A laser scanner stands on the nose of a delivery robot and looks out over a sloping plastic hood. It needs a stand that also holds the hood.

Datum: scanner axis and the top of a steel bracket; x points to the rear. The scanner is 96 mm in diameter, weighs 0.6 kg and must sit 83 mm up. Underneath it has four M4 threads, 9 mm deep, at x = ±28, y = ±20, and a 16 mm cable stem in the centre. The bracket has a 30 mm cable hole on the axis and M5 nuts at x = -15, y = ±70. The hood is 3 mm thick, rises 32 degrees to the rear, and is screwed down at x = 36, y = ±80, where its underside is about 94 mm up.

Outdoors, -15 to 45 °C, full sun. 40 a year.

One piece must join a level seat, a sloping rest and a cable duct, and forty a year can't carry a mould. Printing suits that, and ASA stands the sun.

The body is a hollow drop shape, 114 mm wide and 127 mm long, with 4 mm walls. Its 5 mm top has four 4.5 mm holes, so M4 x 12 screws from below reach 7 mm into the scanner. A 24 mm hole lets the stem and cable through. Behind the scanner the wall rises to the hood's slope, with a 100 mm bore that clears the housing by 2 mm all round.

Two posts beside the body end on the hood's underside, cut to its angle, with 3.2 mm pilot holes for tapping screws. Thin webs tie them to the body. Two 8 mm thick lugs take the M5 screws, outside the walls where a key reaches them. It is printed upright and painted.

CAD program (build123d, mm):

```python
"""Scanner pod. About the scanner's axis, standing on the nose bracket; two posts carry the hood."""

import math
from build123d import *

NOSE_SHELF_Z = 440
SKIN = [
    # sill            belly             belt              crease            gutter            deck edge         under the deck
    [(0, 418, 90), (0, 418, 230), (0, 418, 338), (0, 418, 452), (0, 394, 480), (0, 322, 564), (0, 250, 572)],
    [(-70, 418, 90), (-70, 418, 230), (-70, 418, 338), (-70, 418, 452), (-70, 394, 480), (-70, 322, 564), (-70, 250, 572)],
    [(-130, 418, 90), (-130, 418, 230), (-130, 418, 338), (-130, 418, 452), (-130, 394, 480), (-130, 322, 564), (-130, 250, 572)],
    [(-180, 418, 90), (-180, 418, 230), (-180, 418, 338), (-180, 418, 462), (-180, 382, 494), (-180, 322, 564), (-180, 250, 572)],
    [(-245, 418, 90), (-245, 418, 230), (-245, 418, 338), (-245, 418, 522), (-245, 352, 529), (-245, 322, 564), (-245, 250, 572)],
    [(-320, 418, 90), (-320, 418, 230), (-320, 418, 338), (-320, 418, 553), (-320, 350, 554), (-320, 318, 565), (-320, 250, 572)],
    [(-400, 416, 90), (-400, 417, 230), (-400, 417, 338), (-400, 417, 561), (-400, 365, 563), (-400, 320, 565), (-400, 250, 571)],
    [(-480, 408, 90), (-480, 414, 230), (-480, 414, 338), (-480, 414, 552), (-480, 365, 559), (-480, 320, 563), (-480, 250, 569)],
    [(-545, 400, 90), (-560, 410, 230), (-570, 411, 338), (-570, 411, 515), (-560, 368, 544), (-550, 320, 561), (-535, 250, 567)],
    [(-605, 384, 90), (-650, 406, 230), (-670, 408, 338), (-665, 408, 464), (-630, 363, 522), (-598, 318, 559), (-560, 238, 565)],
    [(-658, 356, 90), (-720, 387, 230), (-746, 401, 338), (-744, 399, 436), (-686, 350, 503), (-616, 308, 558), (-570, 220, 564)],
    [(-676, 298, 90), (-750, 315, 230), (-777, 325, 338), (-775, 320, 446), (-702, 288, 506), (-625, 268, 559), (-574, 195, 564)],
    [(-688, 220, 90), (-770, 228, 230), (-797, 232, 338), (-796, 230, 455), (-714, 208, 509), (-632, 195, 561), (-577, 148, 565)],
    [(-700, 150, 90), (-780, 150, 230), (-806, 150, 338), (-806, 150, 458), (-722, 140, 510), (-638, 132, 562), (-580, 102, 566)],
    [(-704, 100, 90), (-782, 100, 230), (-806, 100, 338), (-806, 100, 458), (-722, 94, 510), (-638, 88, 562), (-580, 68, 566)],
    [(-706, 50, 90), (-783, 50, 230), (-806, 50, 338), (-806, 50, 458), (-722, 47, 510), (-638, 44, 562), (-580, 34, 566)],
    [(-706, 0, 90), (-783, 0, 230), (-806, 0, 338), (-806, 0, 458), (-722, 0, 510), (-638, 0, 562), (-580, 0, 566)],
]
HOOD_SLOPE = math.degrees(math.atan2(SKIN[-1][5][2] - SKIN[-1][3][2], SKIN[-1][5][0] - SKIN[-1][3][0]))
WALL = 3
BOND = 0.15
SCANNER_X = -720
SCANNER_D = 96
POD_Z = 523
POD_R = 57
POD_NOSE = 30
POD_NOSE_R = 40
POD_LUG_T = 8
POD_LUGS, HOOD_SCREW, SCANNER_SCREWS = [(-15, -70), (-15, 70)], (-684, 80), [(-28, -20), (-28, 20), (28, -20), (28, 20)]
Z = Vector(0, 0, 1)
CUT = Mode.SUBTRACT


def polar(r, angle):
    return Vector(r * math.cos(math.radians(angle)), r * math.sin(math.radians(angle)))


def heading(v):
    return math.degrees(math.atan2(v.Y, v.X))


def rod(d, start, way, mode=Mode.ADD):
    add(Solid.make_cylinder(d / 2, way.length, Plane(start, z_dir=way)), mode=mode)


def bore(d, start, way):
    rod(d, start, way, CUT)


def eyes(a, ra, b, rb):
    """The outline round two circles and their common tangents."""
    a, b = Vector(*a), Vector(*b)
    way, open_by = heading(b - a), math.degrees(math.acos((ra - rb) / (b - a).length))
    p, q, r, s = a + polar(ra, way - open_by), b + polar(rb, way - open_by), b + polar(rb, way + open_by), a + polar(ra, way + open_by)
    return Face(Wire([Edge.make_line(p, q), Edge.make_three_point_arc(q, b + polar(rb, way), r), Edge.make_line(r, s), Edge.make_three_point_arc(s, a - polar(ra, way), p)]))


def hood_screws():
    x, y = HOOD_SCREW
    gutter, out = Vector(SKIN[-1][4]), Vector(-polar(1, HOOD_SLOPE).Y, 0, polar(1, HOOD_SLOPE).X)
    return [(Vector(x, s * y, gutter.Z + (x - gutter.X) * math.tan(math.radians(HOOD_SLOPE))), out) for s in (-1, 1)]


def pod_outline(more=0.0):
    return eyes((0, 0), POD_R + more, (-POD_NOSE, 0), POD_NOSE_R + more)


high, shift = POD_Z - NOSE_SHELF_Z, Vector(SCANNER_X, 0, NOSE_SHELF_Z)
posts = [(at - shift + out * BOND, out) for at, out in hood_screws()]
under = Plane(posts[0][0], z_dir=posts[0][1])
with BuildPart() as pod:
    for at, _ in posts:
        extrude(eyes((at.X, at.Y), 7, (at.X + 6, at.Y), 7), high + 40, Z)
        extrude(eyes((at.X, at.Y), 2.5, (at.X - 12, at.Y / 2), 2.5), high + 40, Z)
    split(bisect_by=under, keep=Keep.BOTTOM)
    extrude(pod_outline(), high + 40, Z)
    split(bisect_by=under.offset(WALL), keep=Keep.BOTTOM)
    extrude(pod_outline(), high, Z)
    for at, out in posts:
        bore(3.2, at, -out * 13)
    for x, y in POD_LUGS:
        extrude(eyes((x, y), 9, (x, y / 2), 16), POD_LUG_T, Z)
        bore(5.5, (x, y, 0), Z * POD_LUG_T)
    bore(SCANNER_D + 4, (0, 0, high), Z * 40)
    extrude(pod_outline(-4), high - 5, Z, mode=CUT)
    bore(24, (0, 0, 0), Z * high)
    for x, y in SCANNER_SCREWS:
        bore(4.5, (x, y, 0), Z * high)

result = pod.part
```
